Holds an electrical junction box beside the girder of a cleanroom crane.

- Datum: girder's web centre at the top of its upper flange; x along the girder from this part's middle, y to the rear, z up.
- The flange is flat and 90 mm wide (y ±45), with two M6 threads at x ±30, y 27.
- The box stands in front of the girder. Its flat back is vertical at y −220, and it is 110 mm deep.
- Three M5 screws come through the box's back from inside, at x −35 and 35, z 145, and at x −10, z 25. They stick out 8 mm.
- Box with plugs and cable ends: about 5 kg.
- No nuts behind the box; a fitter on a ladder has one hand free.
- Cleanroom surfaces, no paint to chip. Five a year.

One bent strip does this: a level leg on the flange and an upright leg behind the box. It is 100 mm wide, laser-cut from stainless and bent once, so it needs no weld and no paint.

The box wants to tip forwards over the flange's front edge. Its centre is at y −275, so the moment is 50 N × 230 mm = 11.5 N m. The level leg therefore runs right across the flange to y 45. The two M6 screws at y 27 hold it down with a lever of 72 mm, which costs each only 80 N.

Sheet of 6 mm suits the fixings more than the load: bending at the flange's edge is just 19 MPa. It gives the M5 screws over seven turns of thread in the upright leg, so no nuts are needed. The lowest thread starts 7.5 mm above the end of the bend, where the sheet is flat again.

The model, in CadQuery:

```python
"""Panel bracket."""

import cadquery as cq


def grid(xs, ys):
    return [(x, y) for x in xs for y in ys]


def both(size):
    return -size, size


BEND = 1.5  # inner bend radius, in thicknesses
CLEAR = {3: 3.2, 4: 4.5, 5: 5.5, 6: 6.6, 8: 9, 10: 11, 12: 13.5, 18: 18.5, 20: 20.5, 32: 32.5}
GIRDER_Z = 3500
GIRDER_H = 180
GIRDER_W = 90
GIRDER_TOP = GIRDER_Z + GIRDER_H
GAUGE = 27  # holes in the flanges, from the web
PANEL_AT = (1408, -220, 3745)
PANEL_BRACKET_T = 6
PANEL_SCREWS = [(-55, 80), (15, 80), (-30, -40)]
PANEL_BRACKET_X = 1388
PANEL_BRACKET_W = 100
PANEL_BRACKET_SCREWS = grid(both(30), [GAUGE])

t = PANEL_BRACKET_T
wall = PANEL_AT[1]  # outer face of the upright leg

bracket = (
    cq.Workplane("YZ")
    .polyline([
        (GIRDER_W / 2, 0),
        (wall, 0),
        (wall, 158),
        (wall + t, 158),
        (wall + t, t),
        (GIRDER_W / 2, t),
    ])
    .close()
    .extrude(PANEL_BRACKET_W / 2, both=True)
    .edges(cq.selectors.NearestToPointSelector((0, wall + t, t)))
    .fillet(BEND * t)
    .edges(cq.selectors.NearestToPointSelector((0, wall, 0)))
    .fillet((BEND + 1) * t)
)

bracket = (
    bracket.copyWorkplane(cq.Workplane("XY", origin=(0, 0, t)))
    .pushPoints(PANEL_BRACKET_SCREWS)
    .hole(CLEAR[6])
)

bracket = (
    bracket.copyWorkplane(cq.Workplane("XZ", origin=(0, wall, 0)))
    .pushPoints([
        (PANEL_AT[0] - PANEL_BRACKET_X + u, PANEL_AT[2] - GIRDER_TOP + v)
        for u, v in PANEL_SCREWS
    ])
    .hole(5)
)

result = bracket
```
